This is the half of a small toothed clip that stays still while the thumb works the other half. Measure from the pivot axis, with x toward the nose.

- The other jaw is 5.6 mm wide and turns on a 1.2 mm tubular rivet. It opens 28.7 degrees, until its lever meets this part's tail.
- Its five teeth, 1.8 mm apart and 0.9 mm high, lie from 9.5 to 18.5 mm. The nose is at 20 mm.
- A spring coil of 3.4 mm outer radius sits round the pivot, and one leg pushes on this part behind it.
- The rear end stands 7 mm deep in a 4.4 mm round bore whose floor is at x = -26 mm. An M3 screw presses on it there, backed by a steel core 3.43 mm thick and 7 mm long.

The bite is 3.3 N, and the work weighs 0.5 N. A 400 °C iron may touch it. 200,000 a year, at low cost.

One piece of 0.4 mm DC01 strip can be jaw, ears and mounting barrel together, and steel stands the iron's touch. The strip is ordered temper rolled, DC01+C390, with a yield of 310 MPa; soft DC01 would bend sooner. It is blanked with its teeth, formed to a channel, trimmed, and nickel plated.

Over the ears the channel is 6.6 mm wide, so 5.8 mm inside, leaving 0.1 mm on each side of the moving jaw. The pivot lies 3.9 mm above the back, which puts the floor 3.5 mm away, just clear of the coil. The 1.3 mm rivet holes are pierced in line after forming. Toward the nose the channel narrows to 3.4 mm. Its four teeth fit between the other jaw's five.

The tail curls into a barrel 4.2 mm across and 10.5 mm long, closed round the core with a 0.2 mm seam. The core takes the screw's push, which would flatten a hollow barrel.

Between ears and barrel only an open channel is left, with walls rising from 2.2 to 2.8 mm. I estimate that a 12 N knock at the nose bends the jaw; that is to be tested.

CAD program (CadQuery, mm):

```python
"""Fixed jaw. x runs from the pivot to the nose, z from the jaw's back toward its teeth; the pivot axis is at z = 3.9."""

import cadquery as cq

JAW_T, JAW_R, JAW_L, NOSE_R, PIVOT_Z, BITE = 0.4, 1.2, 20, 1.1, 3.9, 7
FIXED_W = 6.6
THROAT_W = 4.6
NOSE_W = 3.4
EAR_BACK, EAR_FRONT, EAR_R, WINDOW_END, THROAT_AT, WALL_H = -5.5, 5.5, 2.3, 8, 9.5, 2
TAIL_H, TAIL_ROOT_H = 2.2, 2.8  # the tail's walls, at the ear and at the barrel
TEETH, TOOTH_PITCH, TOOTH_H, TOOTH_PLAY = 5, 1.8, 0.9, 0.1  # the spring closes the teeth's play
BARREL_D, BARREL_R, BARREL_SEAM, BARREL_END, BARREL_L, TAIL_AT = 4.2, 2, 0.2, -26, 10.5, -10
RIVET_HOLE = 1.3


def rounded_rect(width, height, r):
    return cq.Sketch().rect(width, height).vertices().fillet(r)


def jaw_form(rows, inset):
    """What a jaw's outside (inset 0) or its inside encloses: rows of (x, width, corner radius), then the taper to the nose."""
    sections = [
        rounded_rect(width - 2 * inset, 4 * PIVOT_Z - 2 * inset, r - inset).moved(cq.Location((0, 2 * PIVOT_Z, x)))
        for x, width, r in rows + [(THROAT_AT, THROAT_W, JAW_R), (JAW_L - inset, NOSE_W, JAW_R)]
    ]
    return (
        cq.Workplane("YZ")
        .placeSketch(*sections)
        .loft(ruled=True)
        .faces(">X")
        .edges()
        .fillet(NOSE_R - inset)
    )


def fixed_form(inset):
    return jaw_form([(BARREL_END - 1, BARREL_D, BARREL_R), (TAIL_AT, BARREL_D, BARREL_R), (EAR_BACK - 1, FIXED_W, JAW_R), (EAR_FRONT, FIXED_W, JAW_R)], inset)


def bite(phase):
    """A jaw's edge from its ear round its nose: the window, then teeth about the line on which the jaws close."""
    closing = cq.Location((0, PIVOT_Z - TOOTH_PLAY / 2, 0), (0, 0, 1), -BITE)
    teeth = [(THROAT_AT + n * TOOTH_PITCH / 2, phase * TOOTH_H / 2 * (-1) ** n * (0 < n < 2 * TEETH)) for n in range(2 * TEETH + 1)]
    edge = [(closing * cq.Location((x, y, 0))).toTuple()[0][:2] for x, y in teeth + [(JAW_L + 1, 0)]]
    return [(EAR_FRONT, WALL_H), (WINDOW_END, WALL_H), *edge, (JAW_L + 1, -1)]


def open_fixed_jaw(barrel_h):
    """The jaw as it leaves the forming die, with the barrel's sides standing barrel_h high."""
    root = BARREL_END + BARREL_L
    side = (
        cq.Workplane("XZ")
        .polyline([*bite(1), (BARREL_END, -1), (BARREL_END, barrel_h), (root, barrel_h), (root, TAIL_ROOT_H), (EAR_BACK, TAIL_H)])
        .threePointArc((0, PIVOT_Z + EAR_R), (EAR_FRONT, WALL_H))
        .close()
        .moveTo(0, PIVOT_Z)
        .circle(RIVET_HOLE / 2)
        .extrude(FIXED_W, both=True)
    )
    return fixed_form(0).cut(fixed_form(JAW_T)).intersect(side)


barrel_end = cq.Workplane("YZ", origin=(BARREL_END, 0, BARREL_D / 2))
barrel = (
    barrel_end.placeSketch(rounded_rect(BARREL_D, BARREL_D, BARREL_R))
    .extrude(BARREL_L)
    .cut(
        barrel_end.placeSketch(rounded_rect(BARREL_D - 2 * JAW_T, BARREL_D - 2 * JAW_T, BARREL_R - JAW_T))
        .extrude(BARREL_L)
    )
    .cut(barrel_end.center(0, BARREL_D / 2).rect(BARREL_SEAM, BARREL_D).extrude(BARREL_L))
)

result = open_fixed_jaw(WALL_H).union(barrel)
```
